A robot's fork-shaped arm needs a fixed pivot in one cheek at each of two joints: two per robot, 1,000 a year. The opposite cheek has a reducer.

Zero is the seat face on the cheek's outside; count inwards. The cheek has a Ø66 bore through its 7 mm thickness, six M4 threads on Ø75, and an Ø85 recess 4 mm deep around the seat. A 50 × 65 × 7 ball bearing sits in the moving link from 9 to 16 mm, and the link's face is at 9 mm. The pivot carries the inner ring and locates it.

A 14.5 mm harness passes through the pivot, bends away on both sides and twists as the joint turns by up to 245°. If the robot hits its base stop, the bearing may see 3.3 kN radially. Fitters must be able to withdraw the pivot from outside.

The harness wants a wide hole and the bearing a firm seat, so the part is a thin steel sleeve with a flange. C45 is turned and drilled, then ground on the bearing seat and pilot.

The bore is 43 mm and opens to 53 mm on the outside, where the harness turns along the arm. That leaves a 3.5 mm wall under the bearing. At the seat's shoulder the blow acts on a 3.5 mm lever: 3,300 × 3.5 / 5,560 mm³ is about 2 MPa in bending. Shear is greater in so short a sleeve: 2 × 3,300 / 511 mm² is about 13 MPa, still little for C45, which yields above 300 MPa.

The seat is 50.02 mm, a press fit for the inner ring. A Ø54 shoulder, 2 mm long, locates the ring and bridges the gap between cheek and link. The pilot is 65.96 mm in the 66 mm bore. The Ø84 flange is 4 mm thick, so it fills the recess. Two M4 jacking threads push the pivot out again.

The model, in CadQuery:

```python
"""Trunnion. z = 0 is the arm's middle and z points outwards; the brief's zero, the seat face, lies at z = 50."""

import cadquery as cq

PLAY = 0.04
TIGHT = 0.01
CLEAR = {2: 2.4, 2.5: 2.9, 3: 3.4, 4: 4.5, 5: 5.5, 8: 9}
B6810 = (50, 65, 7)
HUB_Y = 41
CHEEK_Y = 43
SEAT_Y = 50
TRUNNION_PILOT, TRUNNION_PCD, TRUNNION_D, TRUNNION_T, TRUNNION_BORE = 66, 75, 84, 4, 43

start = HUB_Y - B6810[2]
end = SEAT_Y + TRUNNION_T
step = CHEEK_Y + 3
edge = 0.8

journal = B6810[0] / 2 + TIGHT
shoulder = B6810[0] / 2 + 2
pilot = (TRUNNION_PILOT - PLAY) / 2
flange = TRUNNION_D / 2
bore = TRUNNION_BORE / 2
recess = bore + 5

# The line (radius, z), with each outside corner chamfered
outer = [
    (journal - edge, start), (journal, start + edge), (journal, HUB_Y),
    (shoulder - edge, HUB_Y), (shoulder, HUB_Y + edge), (shoulder, CHEEK_Y),
    (pilot - edge, CHEEK_Y), (pilot, CHEEK_Y + edge), (pilot, SEAT_Y),
    (flange - edge, SEAT_Y), (flange, SEAT_Y + edge), (flange, end - edge), (flange - edge, end),
]
inner = [
    (bore + edge, start), (bore, start + edge), (bore, step - edge), (bore + edge, step),
    (recess, step), (recess, end - edge), (recess + edge, end),
]

result = (
    cq.Workplane("XZ")
    .polyline(outer + inner[::-1])
    .close()
    .revolve(360, (0, 0), (0, 1))
    # flange screws
    .faces(">Z")
    .workplane(origin=(0, 0, 0))
    .polarArray(TRUNNION_PCD / 2, 0, 360, 6)
    .hole(CLEAR[4])
    # jacking threads
    .faces(">Z")
    .workplane(origin=(0, 0, 0))
    .polarArray(TRUNNION_PCD / 2, 90, 360, 2)
    .hole(4)
)
```
